- Cushion under a radio relay that a robot drops onto the tunnel floor.
- Relay: about 1 kg. It falls 295 mm, lands on its rear edge, rocks forward and has to stay standing.
- Underside: flat, 179 x 96 mm, corner radius 36 mm.
- Openings that must stay free, from its centre: four screw wells, 8 mm across, at 72 mm lengthwise and 18 mm sideways; two drain holes, 5 mm across, at 71.5 mm on the long centre line.
- Floors: concrete, gravel, wet mud.
- Lies on the relay for its whole life, in damp storage too.
- Yearly number: 20.

The relay arrives at 2.4 m/s, and a springy pad would throw it over. The sole is therefore slow-recovery foam, which yields and comes back late.

It is a ring along the edge of the flat underside. The first blow falls on the rear edge, and a wide stance steadies the relay once it has rocked down. The ring is 12 mm wide, so its inner edge just passes outside the four screw wells, by about half a millimetre, and the drains stay open as well.

It is 8 mm thick. At rest the relay presses on 5,400 mm² with under 2 kPa, so the foam is hardly squeezed. The ring is laser cut from sheet, which needs no tool, and glued on.

The model, in FreeCAD:

```python
"""Relay sole. Of slow-recovery foam, which takes the bounce out of the fall.
The centre of the relay's underside lies at x = -21.5, y = 0; the face at z = 8 is glued to it, and z = 0 meets the floor."""

import FreeCAD as App
import Part
from FreeCAD import Vector

RELAY_W = 104
RELAY_U = (-115, 72)
SOLE_T = 8
SOLE_W = 12
FOOT_R = 4


def relay_block(inward, r=40):
    """The relay's outline, made smaller all round by inward, as a block as thick as the sole."""
    x0, x1 = RELAY_U
    block = Part.makeBox(x1 - x0 - 2 * inward, RELAY_W - 2 * inward, SOLE_T,
                         Vector(x0 + inward, -RELAY_W / 2 + inward, 0))
    corners = [e for e in block.Edges if e.BoundBox.ZLength > SOLE_T / 2]
    return block.makeFillet(r - inward, corners)


sole = relay_block(FOOT_R).cut(relay_block(FOOT_R + SOLE_W))

result = sole
Part.show(result)
```
